On a tracked robot, diagonal braces stop each track frame from folding sideways, and this part joins a brace's top end to the flat underside of a chassis cross member 50.8 mm wide. Taking the cross member's vertical M10 bolt as datum, the brace is a 38.1 mm square steel tube cut at 45 degrees, whose level end face is welded on from 30 to 84 mm outboard, and a 25 mm washer and nut go on from below at the bolt. A laden skid turn puts about 2.1 kN up or down through each brace; the frames are weldments that can be a millimetre or so out, and 120 pads are needed a year.

A flat plate does this job: laser-cut from 6 mm S235, tumbled, welded to the brace and powder-coated with the track frame. Thickness follows from bending between bolt and brace. Over a 30 mm lever, 2.1 kN gives 63 N m, or 226 MPa in the 46.5 mm of width left beside the bolt hole, at 6 mm thick, against a yield of 235. At 4 mm it would be 508 MPa and the pad would bend.

The 60 mm width leaves 11 mm beside the brace on each side for a fillet weld. The pad is 108 mm long: it starts 17 mm inboard of the bolt, which supports the whole washer, and runs about 7 mm past the brace's outer edge. The bolt hole is 13.5 mm, so an M10 can sit 1.75 mm off centre in any direction and take up the weldments' error. Corners are rounded to 5 mm.

CAD program (FreeCAD, mm):

```python
"""Brace pad. Along y from its first edge; the wide hole takes up the weldments' tolerance."""

import FreeCAD as App
import Part
from FreeCAD import Vector

PAD_T = 6
PAD_W = 60
BRACE_BOLT_Y = 595
PAD_Y = (578, 686)
CLEAR = {3: 3.4, 4: 4.5, 5: 5.5, 6: 6.6, 8: 9, 10: 11, 12: 13.5}

length = PAD_Y[1] - PAD_Y[0]
pad = Part.makeBox(PAD_W, length, PAD_T, Vector(-PAD_W / 2, 0, 0))
corners = [e for e in pad.Edges if e.BoundBox.ZLength > PAD_T / 2]
pad = pad.makeFillet(5, corners)
pad = pad.cut(Part.makeCylinder(CLEAR[12] / 2, PAD_T, Vector(0, BRACE_BOLT_Y - PAD_Y[0], 0)))

result = pad
Part.show(result)
```
